The upper end of a ball screw runs in a pair of angular contact bearings, 26 mm outside diameter, set in a block. Something must hold their outer rings down. When the machine presses, the screw pushes the bearings upward with up to 680 N, and they may not lift.

Measured from the screw's axis: the outer rings stand 0.4 mm proud of the block's top. The block has M3 threads at x ±18, y 0. A lock nut, 14 mm across flats, clamps the inner rings and turns with the screw; it must stay free and reachable. The housing's walls are at x ±25. In front, rails stand beyond x ±25 from y = -8 forward. A pulley hub turns 9 mm above the rings, and the screw heads must pass beneath it too.

200 a year, indoors, lightly oiled.

Flat work with loose outlines suits laser cutting, and stainless steel needs no coating afterwards. The plate is 5 mm thick; with 3 mm screw heads it ends 1 mm below the pulley hub.

Its 22 mm opening leaves a 2 mm band on the 26 mm outer rings. The lock nut measures 16.2 across its corners, so it turns with almost 3 mm to spare and a thin socket can reach it.

Because the rings stand proud, the cap bears on them and not on the block, and the two screws really clamp the bearings. They must hold down more than 680 N, so I set them to 500 N each, about 0.2 x 3 x 500 = 300 N mm or 0.3 N m. A torque driver leaves the force uncertain by about a quarter, so they hold at least 750 N, and can reach 625 N each. The narrowest sections, two strips 5 mm wide beside the opening, then see 625 x 10.4 / 41.7 = 156 MPa at most. Stainless 304 yields at about 205, so these screws need a torque driver.

A 4 mm plate would be too thin. With its screws set to 400 N each, they might hold only 600 N, 80 too few. To be sure of 680 N they would have to be set to 453 N each, and could then reach 567 N and 567 x 10.4 / 26.7 = 221 MPa, past yield.

The outline is a 32 mm disc with two 16 mm wide arms to x ±24.5, just inside the housing's walls.

The model, in CadQuery:

```python
"""Bearing cap."""

import cadquery as cq

BOTH = (-1, 1)
CLEARANCE = {3: 3.4, 4: 4.5, 5: 5.5, 6: 6.6}
Z_SEAT = -8
Z_WEB_X = 25
BEARING_LIP_D = 22
BEARING_CAP_T = 5

BEARING_CAP_HOLES = [(s * 18, 0) for s in BOTH]

cap = (
    cq.Workplane("XY")
    .box(2 * (Z_WEB_X - 0.5), 2 * abs(Z_SEAT), BEARING_CAP_T, centered=(True, True, False))
    .edges("|Z")
    .fillet(2)
    .union(cq.Workplane("XY").circle(16).extrude(BEARING_CAP_T))
    .faces(">Z")
    .workplane(origin=(0, 0, 0))
    .hole(BEARING_LIP_D)
    .pushPoints(BEARING_CAP_HOLES)
    .hole(CLEARANCE[3])
)

result = cap
```
